Design the bottom member of a weight tower: it spans the uprights, holds the feet of two guide rods and takes the stack when it lands.

Measure from the floor, midway between the rods. The rods are 19 mm in diameter, 127 mm apart and vertical, with an M8 thread in the foot. Rubber buffers, 60 mm across, surround them and must stand 90 mm above the floor. The uprights' flat inner faces are 297 mm to each side on the rod line, each turned 20° so that they open toward the rear.

A frame tie ends in a flat flange 40 mm ahead of the rods. It has two M10 threads, 170 mm apart and 60 mm above the floor, reached from the rear.

The stack weighs 100 kg. The tie can also twist the joint by 350 Nm about its fore-and-aft axis. Indoor use, 400 a year.

Rods stay upright if they are held at two heights, and a box section offers that. I use S235 tube, 80 × 60 × 2.5 mm, with its top at 90 mm. Each rod passes through a 19.5 mm hole in the top wall and stands on the bottom wall. A 9 mm hole there takes its M8 screw from below.

The 80 mm depth puts the front face on the tie's flange, 40 mm ahead of the rods. Two 18 mm holes run front to back for crush tubes round the M10 bolts. They pass the rods with 3 mm to spare.

The resting stack bends the member by 491 N × 0.233 m = 114 Nm, and the tie's twist adds up to 175 Nm. With about 11 cm³ left at the rod holes, that is some 26 MPa, which leaves room for a dropped stack.

The ends are mitred at 20° to meet the uprights squarely. Sawing, drilling and welding suffice; the tower is then powder coated.

CAD program (FreeCAD, mm):

```python
"""Bottom crossmember. The origin is midway between the rods, 60 mm above the floor; +Y points to the rear."""

from math import cos, radians, tan

import FreeCAD as App
import Part
from FreeCAD import Vector

WALL = 2.5
BOLT_PITCH = 170
SLEEVE_D = 18
TOWER_Y = 1100
TOWER_SPAN = 650
UPRIGHT_H = 60
SPLAY = 20
CROSS_W, CROSS_H, CROSS_R = 80, 60, 5
ROD_HOLE = 19.5
ROD_PITCH = 127
STACK_Y = TOWER_Y + 10
CROSS_L = TOWER_SPAN - UPRIGHT_H / cos(radians(SPLAY)) + 2 * (STACK_Y - TOWER_Y) * tan(radians(SPLAY))


def rounded_bar(length, width, height, radius):
    bar = Part.makeBox(length, width, height, Vector(-length / 2, -width / 2, -height / 2))
    edges = [e for e in bar.Edges if e.BoundBox.XLength > length / 2]
    return bar.makeFillet(radius, edges)


def crossmember():
    bore = rounded_bar(2 * CROSS_L, CROSS_W - 2 * WALL, CROSS_H - 2 * WALL, CROSS_R - WALL)
    tube = rounded_bar(2 * CROSS_L, CROSS_W, CROSS_H, CROSS_R).cut(bore)

    # Splayed ends, longer on the +Y side
    skew = CROSS_W * tan(radians(SPLAY))
    short, long = CROSS_L / 2 - skew, CROSS_L / 2 + skew
    outline = Part.makePolygon([
        Vector(-short, -CROSS_W, -CROSS_H),
        Vector(short, -CROSS_W, -CROSS_H),
        Vector(long, CROSS_W, -CROSS_H),
        Vector(-long, CROSS_W, -CROSS_H),
        Vector(-short, -CROSS_W, -CROSS_H),
    ])
    envelope = Part.Face(outline).extrude(Vector(0, 0, 2 * CROSS_H))
    return tube.common(envelope)


holes = []
for side in (-1, 1):
    x = side * ROD_PITCH / 2
    # Wide hole in the top wall, narrow hole in the bottom wall
    holes.append(Part.makeCylinder(ROD_HOLE / 2, CROSS_H, Vector(x, 0, 0)))
    holes.append(Part.makeCylinder(4.5, CROSS_H, Vector(x, 0, -CROSS_H)))
    holes.append(
        Part.makeCylinder(SLEEVE_D / 2, 2 * CROSS_W, Vector(side * BOLT_PITCH / 2, -CROSS_W, 0), Vector(0, 1, 0))
    )

result = crossmember()
for hole in holes:
    result = result.cut(hole)

Part.show(result)
```
